This plate is the floor of a robot bay, 736 mm square, under a dental table: it carries a gantry that moves 17 kg at 14 m/s², ties in four cabinets and holds an electrics tray that must be reached from above, indoors, 25 a year. From its centre and top face, two size 15 rails, 680 long, lie parallel along x at y = ±240, with M4 screws every 60; M5 screws hold end stops at x = ±288, y = ±188.5 and ±215.5, and belt brackets at x = 265, 288, −270 and −292, y = −16.5; four M10 feet stand at (±170, ±300). On each side a cabinet floor rests level with the top face, on M6 screws 393 out and ±70 along, with passage 500 wide below it; pulleys 36 across turn at x = ±330, 5.5 below the top face, the driven one with a 60 mm servo reaching to y = −177. M4 screws hold the tray from below at x = 0 and ±200, y = ±261, the lids over it at x = ±245, y = ±55 and ±165, a guard under each end of the belt, at x = 262 and 345, y = −199 and 59, and half a turn from these, and an earth wire at (66, −10). Two cables, 8 and 6.5 thick and 17 apart along x, come up through the plate at (−25, −332) into a block on two M3 screws, at y = −310 and −354.

The rails need a flat, parallel bed and everything else needs threads, so this is one 10 mm plate of 6061. Its outline and openings are cut, and only the bearing faces are milled, in one set-up.

Each rail lies in a seat 1.5 deep and 17 wide. Both rails are pushed against the shoulder on the same side, which makes them parallel without a gauge; the other 2 mm is free. Under the rails 8.5 mm remains, about two diameters of M4 thread.

A tongue on each side reaches 420 from the centre, under the cabinet's screws at 393. Its top is also milled down 1.5, so shims can take up what welding leaves in each cabinet's height.

The pulleys' axes lie within the plate's thickness, so both ends have openings. The driven one is 66 wide and runs back to y = −180 for the servo. Two openings of 474 x 200 give access to the tray.

CAD program (CadQuery, mm):

```python
"""Base plate. Its top is z = 0. Each rail bears on the front shoulder of a milled seat; a tongue reaches under each cabinet, milled down for shims."""

import cadquery as cq

CAB_FRONT = 735
DOCK_AT = [(s * 70, 342) for s in (-1, 1)]  # screws into the base plate's tongue
BASE_HALF, BASE_T, BASE_CORNER, TONGUE_HALF, TONGUE_OUT = 366, 10, 14, 200, 420
SEAT_DEPTH = 1.5
SEAT_SPARE = 2
FEET_AT = [(x, y) for y in (-300, 300) for x in (-170, 170)]
HATCH_X = 237
HATCH_Y = (22, 222)
HATCH_R = 8
HATCH_LAP = (16, 8)
HATCH_SCREWS = [(s * (HATCH_X + HATCH_LAP[0] / 2), y) for s in (-1, 1) for y in (55, 165)]
GUARD_Y = (-190, 50)
GUARD_LIP = 16
GUARD_SCREW_X = (262, 345)
XY_TRAVEL = 500
RAIL_W = 15
RAIL_PITCH = 60
X_RAIL_Y = 240
X_RAIL_L = 680
STOP_T = 16
STOP_SCREW = 13.5
BUFFER_T = 20
OVERTRAVEL = 2
X_STOP_Y = 202
STOP_AT = XY_TRAVEL / 2 + OVERTRAVEL + BUFFER_T + STOP_T
IDLER_HALF = 11.5
X_SERVO_L = 155
X_PULLEY_X = 330
X_PLATE_T = 10
X_EAR_SCREWS = (-65, -42)
X_IDLER_SCREWS = (38, 60)
CABLE_ENDS = {"X cable end": (40, 54, 15, [(0, -22), (0, 22)]), "Y cable end": (20, 23, 12, [(-5, 0), (5, 0)]),
              "Z cable end": (24, 12, 23, [(-6, 0), (6, 0)]), "Splitter": (40, 36, 16, [(0, -13), (0, 13)]),
              "Trunk socket": (40, 23, 12, [(-14, 0), (14, 0)])}
TRUNK_D = 8
X_LOOP_AT, X_LOOP_LEADS = (-25, -332), (-8.5, 8.5)
TRAY_Y = 250
TRAY_SCREWS = [(x, s * (TRAY_Y + 11)) for x in (-200, 0, 200) for s in (-1, 1)]
BOND_AT = (66, -10)
CLEAR = {2: 2.4, 2.5: 2.9, 3: 3.4, 4: 4.5, 5: 5.5, 6: 6.6, 10: 11}


def both(size):
    return (-size, size)


def block(x, y, z, r=0):
    """A rectangle extruded along z, with corners of radius r."""
    body = (
        cq.Workplane("XY", origin=(min(x), min(y), min(z)))
        .box(abs(x[1] - x[0]), abs(y[1] - y[0]), abs(z[1] - z[0]), centered=False)
    )
    return body.edges("|Z").fillet(r) if r else body


def rail_spots(length):
    count = int((length - 20) // RAIL_PITCH) + 1
    return [(k - (count - 1) / 2) * RAIL_PITCH for k in range(count)]


def turned_by(spots, quarters):
    for _ in range(quarters):
        spots = [(-y, x) for x, y in spots]
    return spots


X_RAIL_SCREWS = [(x, y) for y in both(X_RAIL_Y) for x in rail_spots(X_RAIL_L)]
X_PLATE_Y = -IDLER_HALF - X_PLATE_T / 2
X_MOTOR_SCREWS = [(X_PULLEY_X + x, X_PLATE_Y) for x in X_EAR_SCREWS]
X_IDLER_SPOTS = [(x - X_PULLEY_X, X_PLATE_Y) for x in X_IDLER_SCREWS]
STOP_SCREWS = [(0, y) for y in both(STOP_SCREW)]
X_STOP_SCREWS = [(x, y + dy) for x in both(STOP_AT) for y in both(X_STOP_Y) for _, dy in STOP_SCREWS]
X_LOOP_SCREWS = [(X_LOOP_AT[0] + u, X_LOOP_AT[1] + v) for u, v in CABLE_ENDS["X cable end"][3]]
DOCKS = [spot for k in range(4) for spot in turned_by([(x, y - CAB_FRONT) for x, y in DOCK_AT], k)]
GUARD_SCREWS = [(x, y + s * (GUARD_LIP / 2 + 1)) for x in GUARD_SCREW_X for y, s in zip(GUARD_Y, both(1))]

side = [(-BASE_HALF + BASE_CORNER, -BASE_HALF), (-TONGUE_HALF, -BASE_HALF), (-TONGUE_HALF + 10, -TONGUE_OUT),
        (TONGUE_HALF - 10, -TONGUE_OUT), (TONGUE_HALF, -BASE_HALF), (BASE_HALF - BASE_CORNER, -BASE_HALF)]
through, skim = (-BASE_T, 0), (-SEAT_DEPTH, 0)
top = cq.Workplane("XY")

plate = (
    cq.Workplane("XY")
    .polyline([spot for k in range(4) for spot in turned_by(side, k)])
    .close()
    .extrude(-BASE_T)
    .edges("|Z")
    .fillet(6)
    .cut(block((X_PULLEY_X - 33, X_PULLEY_X + 33), (-X_SERVO_L - 25, 24), through, r=5))
    .cut(block((-X_PULLEY_X - 26, -X_PULLEY_X + 25), both(45), through, r=5))
)
for s in both(1):
    plate = plate.cut(block(both(HATCH_X), [s * y for y in HATCH_Y], through, r=HATCH_R))
plate = (
    plate.copyWorkplane(top)
    .pushPoints([(X_LOOP_AT[0] + sum(X_LOOP_LEADS) / 2, X_LOOP_AT[1])])
    .slot2D(X_LOOP_LEADS[1] - X_LOOP_LEADS[0] + 2 * TRUNK_D, 2 * TRUNK_D)
    .cutBlind(-BASE_T)
)
for s in both(1):
    plate = (
        plate
        .cut(block(both(X_RAIL_L / 2 + 8), (s * X_RAIL_Y - RAIL_W / 2, s * X_RAIL_Y + RAIL_W / 2 + SEAT_SPARE), skim, r=7))
        .cut(block(both(BASE_HALF), (s * BASE_HALF, s * TONGUE_OUT), skim))
        .cut(block((s * BASE_HALF, s * TONGUE_OUT), both(BASE_HALF), skim))
    )

paired = GUARD_SCREWS + HATCH_SCREWS
for d, spots in ((4, X_RAIL_SCREWS + TRAY_SCREWS + paired + turned_by(paired, 2) + [BOND_AT]),
                 (CLEAR[5], X_MOTOR_SCREWS + X_IDLER_SPOTS),
                 (3, X_LOOP_SCREWS), (5, X_STOP_SCREWS), (6, DOCKS), (10, FEET_AT)):
    plate = plate.copyWorkplane(top).pushPoints(spots).hole(d, BASE_T)

result = plate
```
